- Purpose: hides the motor screws under each arm end of a toy quadcopter, and lets air through to the motor.
- Seat: a flat ring in the shell's underside (datum, z = 0, up into the shell), in a recess 18.7 mm across.
- Hole inside the ring: 15.3 mm across. Its upper edge is a ledge at z = 1.4 mm. Behind the ledge are four free gaps, 5.4 mm wide, 90 degrees apart.
- Fitted by pushing up by hand; taken off with a fingernail for service, and refitted.
- Loads: its own weight, vibration, knocks in a crash.
- White, to match the shell.
- 400,000 a year, from moulds that open straight, without slides.

Hand fitting and fingernail removal call for a snap, and the snap must come out of a straight mould. The cap is an ABS dome of 18.4 mm diameter, so it has 0.15 mm of play all round, with a wall of 1.1 mm and a depth of 6 mm.

Four hooks rise into the four gaps. Each barb reaches 7.9 mm radius, which is 0.3 mm past the edge of the hole. The back of the barb slopes at 45 degrees and meets the ledge's edge just at 1.4 mm. Barb and back are rounded about the cap's axis, as the hole is: the corners of a straight barb would press 0.18 mm into the edge and keep the legs bent. At nominal size the cap sits without play and its legs rest unbent; moulding tolerances may leave it a few hundredths of a millimetre loose. To pass the edge, the legs must bend 0.3 mm.

The legs are thin, so that the cap comes off by hand. Each is about 0.6 mm thick, 3.3 mm wide and 3.9 mm long. On a rigid root, 0.3 mm strains it by 1.5 x 0.6 x 0.3 / 3.9² = 1.8%, where ABS that is refitted should stay under about 2%. It takes 2.1 N to bend (E = 2300 MPa), and with friction of 0.5 on the 45 degree slope that makes about 6 N of pull a hook, or 25 N for all four. That is a firm pull; a fingernail that lifts one side needs less, as the hooks let go one after another.

Stouter legs would not do. At 1.05 mm thick and 4.3 mm long, with straight barbs that reach 8 mm radius, they would have to bend 0.58 mm. That strains them by 1.5 x 1.05 x 0.58 / 4.3² = 4.9%, and takes 16 N to bend and 48 N of pull a hook, or 190 N for all four. Even if the dome's give halved this, it would be too much for a fingernail or a firm pull.

Under each hook the dome is open. The cavity steel passes through this opening to form the barb, so no slide is needed. In use the same four openings are the air vents and the place for the fingernail.

CAD program (CadQuery, mm):

```python
"""Pod cap."""

import math
import cadquery as cq

ARM_ANGLES = (-135, -45, 45, 135)  # bearings of the vents, one under each hook
DRAFT = 1
RIB_DRAFT = 0.5
WELL_FOOT_R = 7.6
CAP_SEAT, CAP_LEDGE = -12.1, -10.7
CAP_R, CAP_DEEP = 9.2, 6
CAP_HOOK_R, CAP_CATCH, CAP_BARB = WELL_FOOT_R - 0.2, CAP_LEDGE - CAP_SEAT - 0.2, 0.5
THIN = 1  # wall of the small housings


def lean(height, angle=DRAFT):
    return abs(height) * math.tan(math.radians(angle))


def rib(x0, x1, y0, y1, root, tip, draft=RIB_DRAFT):
    """A rib or pocket, x0 to x1 by y0 to y1 at its tip and thicker towards its root."""
    ends = [
        cq.Wire.makePolygon(
            [cq.Vector(x0 - g, y0 - g, z), cq.Vector(x1 + g, y0 - g, z), cq.Vector(x1 + g, y1 + g, z), cq.Vector(x0 - g, y1 + g, z)],
            close=True,
        )
        for z, g in ((root, lean(tip - root, draft)), (tip, 0))
    ]
    return cq.Workplane(obj=cq.Solid.makeLoft(ends, True))


def cap_body(inset=0.0):
    r, deep = CAP_R - inset, CAP_DEEP - inset
    return (
        cq.Workplane("XZ")
        .moveTo(0, 0)
        .lineTo(r, 0)
        .lineTo(r - 0.1, -0.6)
        .bezier([(r - 0.1, -0.6), (0.78 * r, -0.75 * deep), (0.55 * r, -deep), (0, -deep)])
        .close()
        .revolve(360, (0, 0, 0), (0, 1, 0))
    )


def cap_vents():
    """The vent under each hook, through which the 45 degree back of its barb is moulded; a nail in it prises the cap off."""
    top = CAP_CATCH + CAP_BARB + 0.1  # just past the barb
    vent = (
        cq.Workplane("XZ")
        .polyline([(CAP_HOOK_R - 1, -CAP_DEEP), (CAP_R + 2, -CAP_DEEP), (CAP_R + 2, top), (CAP_HOOK_R + CAP_BARB + 0.1, top), (CAP_HOOK_R - 1, CAP_CATCH - 1)])
        .close()
        .revolve(360, (0, 0, 0), (0, 1, 0))  # the barb's back is round, like the ledge's edge
        .intersect(rib(-CAP_R - 1, -CAP_HOOK_R, -2.3, 2.3, -CAP_DEEP, top + 0.1, 1.5))  # at -x, clear of the seam of the revolved faces
    )
    return [vent.rotate((0, 0, 0), (0, 0, 1), angle) for angle in ARM_ANGLES]


def make_pod_cap():
    face, top = CAP_HOOK_R, CAP_CATCH + 2.3
    hook = (
        cq.Workplane("XZ")
        # The foot ends inside the dome's wall; the vent trims it
        .polyline([(face - 1.25, -3.6), (face + 1.2, -1), (face + 1.2, 0.5), (face + CAP_BARB, 0.5), (face + CAP_BARB, CAP_CATCH + CAP_BARB + 0.3), (face, top), (face - 0.95, top)])
        .close()
        .revolve(360, (0, 0, 0), (0, 1, 0))
        .intersect(rib(-CAP_R, 0.58 - face, -1.6, 1.6, -4, top + 1, DRAFT))  # at -x too; its flat inner side leaves the leg 0.6 thick
    )
    cap = cap_body().cut(cap_body(THIN + 0.1))
    for angle in ARM_ANGLES:
        cap = cap.union(hook.rotate((0, 0, 0), (0, 0, 1), angle))
    for vent in cap_vents():
        cap = cap.cut(vent)
    return cap


result = make_pod_cap()
```
